Please design the outer of two side plates that carry a hubless, steered front wheel; 600 a year. The datum is the wheel's centre, z up. The other plate stands 10 mm away.

Five guide gears sit at 90 mm radius, at -45°, 45°, 90°, 135° and 225°, and a larger one 79 mm below the centre, all on 2.95 mm pins. Four M2.5 spacers stand at 90 mm radius, at ±35°, 145° and 215°. A 178 mm propeller turns flat through the centre. The turning ring clears the plate's face by 0.8 mm out to 102.5 mm radius, where a bead begins.

The plate hangs on a yoke 44 mm wide, from z = -29.8 down to -44.8. Two pins with 2.47 mm ends come at (±6.5, -40.7) and two M2.5 screws at (±19, -33.5). A cap covers the yoke from z = -29.8 up. A knock across the tyre's foot, 110 mm down, may reach 55 N.

The part is flat, and 600 a year is too few to need a mould, so I mill it from 2 mm polycarbonate, which bends before it cracks.

The outline is a ring of 97.5 mm outer radius, well inside the bead. At the propeller's height it opens to 92.8 mm, 3.8 mm beyond the tips, which leaves only 4.7 mm of width there. At the guide gears it grows inward to 85 mm to surround their pins, and its outer edge is relieved to 94.5 mm.

A pedestal 44 mm wide, as wide as the yoke, rises from the bottom and stops level with the cap's underside. It carries the knock: 55 N x 61.5 mm at the 18 mm slot across it, shared as a couple by two plates 12 mm apart, is 282 N in 52 mm², or 5 MPa. But nothing ties the plates together between the yoke and the large gear's pin, so the knock also bends each of them: 27.5 N x 30.5 mm from pin to slot, on a section of 26 x 2 mm (17.3 mm³), is up to 48 MPa. Polycarbonate yields at about 60 MPa, which leaves little in hand. Thin plate may fold before it breaks, so this needs a test.

The 3 mm gear-pin holes and 2.5 mm yoke-pin holes locate, and have bevelled mouths. The screw holes are 2.7 mm and clear. Six more holes of that size are spare.

The part in CadQuery (millimetres):

```python
"""Front outer plate, drawn flat: the origin is the wheel's centre, y is the brief's z, and the thickness lies along z.
Names that end in _Z are heights above the ground, which is 110 mm below the centre."""

from math import cos, hypot, radians, sin
import cadquery as cq

TYRE_D = 220
HUB_Z = TYRE_D / 2
MODULE = 1
RING_TEETH = 198
GUIDE_TEETH = 18
DRIVE_TEETH = 40
GUIDE_R, DRIVE_R = MODULE * (RING_TEETH - GUIDE_TEETH) / 2, MODULE * (RING_TEETH - DRIVE_TEETH) / 2
GUIDE_ANGLES, DRIVE_ANGLE = (-45, 45, 90, 135, 225), -90
PLATE_T = 2
RIM_R, RIM_OPENING_R, LOBE_R, RELIEF_R = 97.5, 92.8, 85, 94.5
LOBE_HALF, LOBE_FOOT, RELIEF_HALF, RELIEF_FOOT = 11, 17, 11, 15  # degrees
NECK_HALF, NECK_FOOT, BAY = 22, -48, (40, -68.5)
POST_OFFSET = 10  # degrees beside a guide gear
POST_ANGLES = (-45 + POST_OFFSET, 45 - POST_OFFSET, 135 + POST_OFFSET, 225 - POST_OFFSET)
SPARE_ANGLES = (-45 - POST_OFFSET, 45 + POST_OFFSET, 90 - POST_OFFSET, 90 + POST_OFFSET, 135 - POST_OFFSET, 225 + POST_OFFSET)
PIN_D = 3
PIN_SEAT = 2.5
CLEAR_25 = 2.7
EAR_SCREW_X = 19
SLOT_L, SLOT_W, SLOT_Z = 18, 2.4, 61.5
EDGE_BREAK = 0.3
DECK_Z, DECK_T = 84, 6
KEEL_Z = DECK_Z - DECK_T
SOCKET_DEPTH = 2
TAIL_TOP = KEEL_Z + SOCKET_DEPTH
JAW_PLAY = 0.2
CAP_Z = TAIL_TOP + JAW_PLAY
YOKE_PIN_X, YOKE_PIN_Z, YOKE_SCREW_Z = 6.5, 69.3, 76.5


def polar(r, angle):
    return (r * cos(radians(angle)), r * sin(radians(angle)))


DRIVE_AT = polar(DRIVE_R, DRIVE_ANGLE)
GEAR_PINS = [*(polar(GUIDE_R, a) for a in GUIDE_ANGLES), DRIVE_AT]
POSTS = [polar(GUIDE_R, a) for a in POST_ANGLES]
SPARE_HOLES = [polar(GUIDE_R, a) for a in SPARE_ANGLES]
FRONT_EAR_SCREWS = [(s * EAR_SCREW_X, YOKE_SCREW_Z - HUB_Z) for s in (-1, 1)]
YOKE_PINS = [(s * YOKE_PIN_X, YOKE_PIN_Z - HUB_Z) for s in (-1, 1)]

top = CAP_Z - HUB_Z
lower, upper = GUIDE_ANGLES[:2]

# Outer edge, relieved beside each guide gear
rim = cq.Workplane("XY").moveTo(*polar(RIM_R, lower - RELIEF_FOOT))
for angle, following in zip(GUIDE_ANGLES, (*GUIDE_ANGLES[1:], lower + 360)):
    rim = (
        rim.lineTo(*polar(RELIEF_R, angle - RELIEF_HALF))
        .threePointArc(polar(RELIEF_R, angle), polar(RELIEF_R, angle + RELIEF_HALF))
        .lineTo(*polar(RIM_R, angle + RELIEF_FOOT))
        .threePointArc(polar(RIM_R, (angle + following) / 2), polar(RIM_R, following - RELIEF_FOOT))
    )
rim = rim.close().extrude(PLATE_T).edges("|Z").fillet(2.5)

# Opening: pedestal, bay, lobes
half = (
    cq.Workplane("XY")
    .moveTo(0, top)
    .lineTo(NECK_HALF, top)
    .lineTo(NECK_HALF, NECK_FOOT)
    .tangentArcPoint(BAY, relative=False)
    .tangentArcPoint(polar(LOBE_R, lower - 2), relative=False)
    .threePointArc(polar(LOBE_R, lower + LOBE_HALF / 2), polar(LOBE_R, lower + LOBE_HALF))
)
for angle, following in ((lower, upper), (upper, 90)):
    lobe_start = following - LOBE_HALF
    lobe_end = 90 if following == 90 else following + LOBE_HALF
    half = (
        half.lineTo(*polar(RIM_OPENING_R, angle + LOBE_FOOT))
        .threePointArc(polar(RIM_OPENING_R, (angle + following) / 2), polar(RIM_OPENING_R, following - LOBE_FOOT))
        .lineTo(*polar(LOBE_R, lobe_start))
        .threePointArc(polar(LOBE_R, (lobe_start + lobe_end) / 2), polar(LOBE_R, lobe_end))
    )
half = half.close().val()
half = half.fillet2D(2.5, [v for v in half.Vertices() if v.X > 1 and hypot(v.X, v.Y) > LOBE_R - 0.5])
opening = (
    cq.Workplane("XY")
    .add(half)
    .toPending()
    .extrude(PLATE_T)
    .edges(cq.selectors.NearestToPointSelector((NECK_HALF, top, PLATE_T / 2)))
    .fillet(1.5)
)
opening = opening.union(opening.mirror("YZ"))

FRONT_PLATE_SEATS = [(PIN_D, GEAR_PINS), (PIN_SEAT, YOKE_PINS)]
FRONT_PLATE_HOLES = [(CLEAR_25, POSTS + SPARE_HOLES + FRONT_EAR_SCREWS)]

plate = rim.cut(opening)

# Pin seats, with both edges broken
for d, places in FRONT_PLATE_SEATS:
    plate = plate.faces(">Z").workplane(origin=(0, 0, 0)).pushPoints(places).hole(d)
plate = plate.edges().filter(lambda e: len(e.Vertices()) == 1).chamfer(EDGE_BREAK)

for d, places in FRONT_PLATE_HOLES:
    plate = plate.faces(">Z").workplane(origin=(0, 0, 0)).pushPoints(places).hole(d)

# Slot across the pedestal
plate = (
    plate.faces(">Z")
    .workplane(origin=(0, 0, 0))
    .pushPoints([(0, SLOT_Z - HUB_Z)])
    .slot2D(SLOT_L, SLOT_W)
    .cutThruAll()
)

result = plate
```
